Belt drives on both sides of a robot's forearm run under cast covers. This part seals the joint between cover and forearm.

- Cover rim: two half circles of 56 mm radius, 286 mm apart, joined by straight sides. The wall is 4 mm thick. Round each screw the rim has a lug, 8 mm thick, which reaches in to 39 mm from the centreline.
- Datum: the centre of the rear half circle, with x toward the front one. M4 screws pass at x = 0, 64, 175 and 254 mm, y = ±51 mm.
- Both faces are machined flat.
- Pulleys and belt reach 31 mm to each side of the centreline and must run free.
- Dust and splashes outside, traces of grease inside. The target is IP54.
- The cover comes off for every belt change.
- 400 a year.

Grease rules out natural rubber, so I use NBR sheet. A loose gasket suits a cover that is opened again and again better than sealant, which would have to be scraped off each time. Laser cutting needs no die, and changes cost nothing.

The sheet is 1.5 mm thick. The screws squeeze it to about 1.2 mm, a fifth of its thickness, which takes up small errors in the two faces.

The outline follows the cover's rim at 56 mm radius. The band is 6 mm wide, 2 mm more than the cover's wall, so the wall's inner edge stays on rubber if the gasket shifts a little.

The screws lie at 51 mm, near the band's inner edge, and a plain band would be cut open there. So it widens into a 12 mm eye round each 4.5 mm hole. The eyes reach in to 45 mm from the centreline, 14 mm clear of pulleys and belt.

The model, in build123d:

```python
"""Cover gasket. The origin is the centre of the front half circle; the brief's datum, the centre of the rear one, lies at x = -286."""

import math
from typing import NamedTuple
from build123d import *

CLEARANCE = {3: 3.4, 4: 4.5, 5: 5.5, 6: 6.6, 8: 9, 10: 11, 12: 13.5, 16: 17.5}
UP, DOWN = (Align.CENTER, Align.CENTER, Align.MIN), (Align.CENTER, Align.CENTER, Align.MAX)


class Bolts(NamedTuple):
    """A pattern of socket cap screws, class 12.9, set with medium threadlocker: places, thread, length, thickness under the head, depth of the counterbore."""
    at: list
    m: int
    length: int
    grip: float
    sunk: float = 0


def polar(r, angle, about=(0, 0)):
    return about[0] + r * math.cos(math.radians(angle)), about[1] + r * math.sin(math.radians(angle))


def cut_holes(patterns):
    for h in patterns:
        with Locations(h.on), Locations(*h.at):
            lift = 0.2 * h.through
            with Locations((0, 0, 0.2)):
                Cylinder(h.d / 2, h.depth + 0.2 + lift, align=DOWN, mode=Mode.SUBTRACT)
            if h.drilled > h.depth:
                Cylinder(h.core / 2, h.drilled, align=DOWN, mode=Mode.SUBTRACT)
            if h.sunk:
                with Locations((0, 0, -h.sunk)):
                    Cylinder(h.head / 2, h.sunk + 0.2, align=UP, mode=Mode.SUBTRACT)


def lobes(a, ra, b, rb):
    """Two circles and their common tangents."""
    way = math.degrees(math.atan2(b[1] - a[1], b[0] - a[0]))
    side = math.degrees(math.acos((ra - rb) / math.dist(a, b)))
    with BuildSketch(mode=Mode.PRIVATE) as sketch:
        with BuildLine():
            first = ThreePointArc(polar(ra, way + side, a), polar(ra, way + 180, a), polar(ra, way - side, a))
            second = ThreePointArc(polar(rb, way - side, b), polar(rb, way, b), polar(rb, way + side, b))
            Line(first @ 1, second @ 0)
            Line(second @ 1, first @ 0)
        make_face()
    return sketch.sketch


def raised(sketch, on, height, taper=0, mode=Mode.ADD):
    """Extrudes a sketch from a plane; a taper narrows it as it goes."""
    face = on * sketch.face()
    return extrude(face if height > 0 else -face, abs(height), taper=taper, mode=mode)


GASKET_T, GASKET_SET = 1.5, 1.2  # as cut and as squeezed
CUP_LUG = 8  # thickness of the cover's lugs under the screw heads
COVER_REAR = -286
COVER_R = 56
COVER_BOLTS = Bolts([(x, z) for x in (-286, -222, -111, -32) for z in (-51, 51)], 4, 16, CUP_LUG + GASKET_SET)


def pierced(sketch, *holes):
    """A flat outline with round holes, given as (places, diameter)."""
    with BuildSketch(mode=Mode.PRIVATE) as flat:
        add(sketch)
        for places, d in holes:
            with Locations(*places):
                Circle(d / 2, mode=Mode.SUBTRACT)
    return flat.sketch


def cover_gasket_flat():
    with BuildSketch() as flat:
        with Locations((COVER_REAR / 2, 0)):
            SlotCenterToCenter(-COVER_REAR, 2 * COVER_R)
        add(pierced(lobes((COVER_REAR, 0), COVER_R - 6, (0, 0), COVER_R - 6), (COVER_BOLTS.at, 12)), mode=Mode.SUBTRACT)
        with Locations(*COVER_BOLTS.at):
            Circle(CLEARANCE[COVER_BOLTS.m] / 2, mode=Mode.SUBTRACT)
    return flat.sketch


sketch = cover_gasket_flat()
t = GASKET_T
holes = ()

with BuildPart() as piece:
    raised(sketch, Plane.XY, t)
    cut_holes(holes)

result = piece.part
```
